At both ends of each of three transformer coils, an insulating ring spreads the clamping force, centres the coil on its limb and lets oil into it. 240 are needed a year. From the limb's axis: the stepped iron fits a circle of 210 mm diameter and the coil reaches 364 mm. Oil ducts, eleven around at 30° steps, lie at radii of 109 to 112, 122 to 126, 136 to 140, 144 to 148 and 163 to 167 mm. In the twelfth place two copper bars, 50 mm wide, come out between radii of 109 and 133.5 mm. Behind them lies a twelfth duct at 136 to 140 mm, and another at 144 to 148 mm. Two blocks press on the ring's far face. It works in hot transformer oil.

Laminated pressboard insulates, soaks up oil and bears pressure. A router cuts the ring from 10 mm board in one setting, so one program serves all six.

The bore is 211 mm, which leaves 0.5 mm round the iron and centres the coil. The outside matches the coil at 364 mm.

Eleven slots, 20 mm wide, run outward from the bore to a radius of 171 mm. Each crosses all five rings of ducts, and 11 mm of board stays outside it to hold the ring together. At the bore, about 35 mm of solid board remains between neighbouring slots to carry the clamping force.

In the twelfth place a window 56 mm wide reaches out to 150 mm. It clears the copper bars by 3 mm on each side and 16.5 mm beyond the outer one. No bars pass a lower ring, but it needs the window too, to let oil into the twelfth ducts at 136 to 140 mm and at 144 to 148 mm. One shape for both ends also avoids mix-ups.

The outer of these two ducts sets the window's reach. A window out to 140 mm clears the bars but stops 4 mm short of that duct, so the rings would shut it at both ends: its oil couldn't flow, and gas could stay trapped in it. At 150 mm the window passes the duct by 2 mm, and still leaves 32 mm of board outside it.

The model, in CadQuery:

```python
"""End ring. Its slots and its window let the oil into every duct."""

import cadquery as cq

END_RING_T = 10
HV_COIL = (296, 364)
END_RING_BORE = 211
DUCTS = 12
OIL_SLOT = (171, 20)
LEAD_WINDOW = (56, 150, 7)  # in the end rings: width, reach, corners

reach, w = OIL_SLOT
width, depth, corners = LEAD_WINDOW

ring = cq.Workplane("XY").circle(HV_COIL[1] / 2).circle(END_RING_BORE / 2).extrude(END_RING_T)

window = (
    cq.Workplane("XY")
    .center(0, -depth / 2)
    .rect(width, depth)
    .extrude(END_RING_T)
    .edges("|Z")
    .fillet(corners)
)
ring = ring.cut(window)

slot = cq.Workplane("XY").center(reach / 2, 0).slot2D(reach, w).extrude(END_RING_T)
for i in range(1, DUCTS):
    ring = ring.cut(slot.rotate((0, 0, 0), (0, 0, 1), i * 360 / DUCTS - 90))

result = ring
```
